The middle stage of a telescopic arm is pulled up and down by a 15 mm toothed belt that runs well out to its side, and this piece joins the two, 800 times a year. From the stage's side face the belt's middle is 52 mm out; its back is the datum plane, and a clamp plate 32 mm wide and 30 mm high presses it there with M4 screws at 23 × 20 mm. The stage's wall is only 6 mm thick and has M5 threads 6 mm behind the datum plane, 28 mm above and below the clamp's middle; the belt pulls up to 670 N either way, along the stage.

A pull of 670 N at 52 mm from a thin wall is 35 N m, and six millimetres of aluminium thread shouldn't take much of it. So the foot is tall, 74 mm. From one screw to the far edge of the foot is 65 mm, which keeps the screw's share near 540 N.

The arm is 12 mm thick and 32 mm high. At its root, 44 mm from the belt, it sees 670 × 44 / (12 × 32² / 6) = 14 MPa. A 5 mm radius eases each corner between arm and foot.

The T is milled from a block of 6061-T6 as one flat outline, and the screw holes through the 8 mm foot are drilled in a jig. The clamp's four M4 threads go right through the arm. It is symmetrical top to bottom, so the same piece can be turned over for an arm of the other hand. Anodising finishes it.

CAD program (build123d, mm):

```python
"""Second bracket. The datum plane, the belt's back, is at x = -18.83 with the belt toward -x; the stage's side face is at y = 24, and the clamp's middle at z = 0."""

import math
from build123d import *

CLEAR = {3: 3.4, 4: 4.5, 5: 5.5, 6: 6.6, 8: 9, 10: 11}
BELT_PITCH = 5
BELT_BACK = 1.2
DRIVE_TEETH, RETURN_TEETH = 40, 20
DRIVE_R, RETURN_R = (n * BELT_PITCH / math.tau for n in (DRIVE_TEETH, RETURN_TEETH))
LOOP_CLAMP, LOOP_CLAMP_HOLES = (30, 32), (20, 23)
STAGE_W = (64, 48, 48)
LOOP_X, LOOP_V = (-36, -10), (76, 42)  # the middles of the arm's two belt loops, from the program's origin; this bracket holds the first
RUN_BACK = RETURN_R + BELT_BACK + 0.05  # from the middle of a loop to the faces that its runs are clamped on
SECOND_BRACKET = (12, 28)
X, Y, Z = Vector(1, 0, 0), Vector(0, 1, 0), Vector(0, 0, 1)
CUT = Mode.SUBTRACT


def across(axis, at):
    return {"X": Plane.YZ.offset(at), "Y": Plane.XZ.offset(-at), "Z": Plane.XY.offset(at)}[axis]


def outline(plane, corners):
    """A sketch through corners (u, v), or (u, v, radius) where they are round."""
    with BuildSketch(plane) as sketch:
        Polygon(*[c[:2] for c in corners], align=None)
        for u, v, radius in (c for c in corners if len(c) > 2):
            fillet(sketch.vertices().sort_by_distance((u, v, 0))[0], radius)
    return sketch.sketch


def grid(du, dv, u=0, v=0):
    return [(u + a * du / 2, v + b * dv / 2) for a in (-1, 1) for b in (-1, 1)]


def prism(axis, start, end, corners, mode=Mode.ADD):
    """Extrudes an outline along X (corners in y, z), Y (x, z) or Z (x, y)."""
    extrude(outline(across(axis, start), corners), amount=end - start, dir={"X": X, "Y": Y, "Z": Z}[axis], mode=mode)


def rounds(points, way, d, length, mode=Mode.ADD):
    add([Solid.make_cylinder(d / 2, length, Plane(p, z_dir=way)) for p in points], mode=mode)


def holes(points, way, d, depth):
    rounds(points, way, d, depth, CUT)


def on(axis, at, points):
    """Points of a sketch across an axis, in space."""
    return [Vector({"X": (at, p[0], p[1]), "Y": (p[0], at, p[1]), "Z": (p[0], p[1], at)}[axis]) for p in points]


def clamp_screws(v):
    return grid(*LOOP_CLAMP_HOLES[::-1], v)


(thick, reach), face, foot, tip = SECOND_BRACKET, LOOP_X[0] + RUN_BACK, STAGE_W[1] / 2, LOOP_V[0] + LOOP_CLAMP[1] / 2
half = [(foot, reach + 9), (foot + 8, reach + 9), (foot + 8, 16, 5), (tip, 16)]
with BuildPart() as bracket:
    prism("X", face, face + thick, half + [(c[0], -c[1], *c[2:]) for c in half[::-1]])
    holes([(face + thick / 2, foot, way * reach) for way in (-1, 1)], Y, CLEAR[5], 8)
    holes(on("X", face, clamp_screws(LOOP_V[0])), X, 4, thick)

result = bracket.part
```
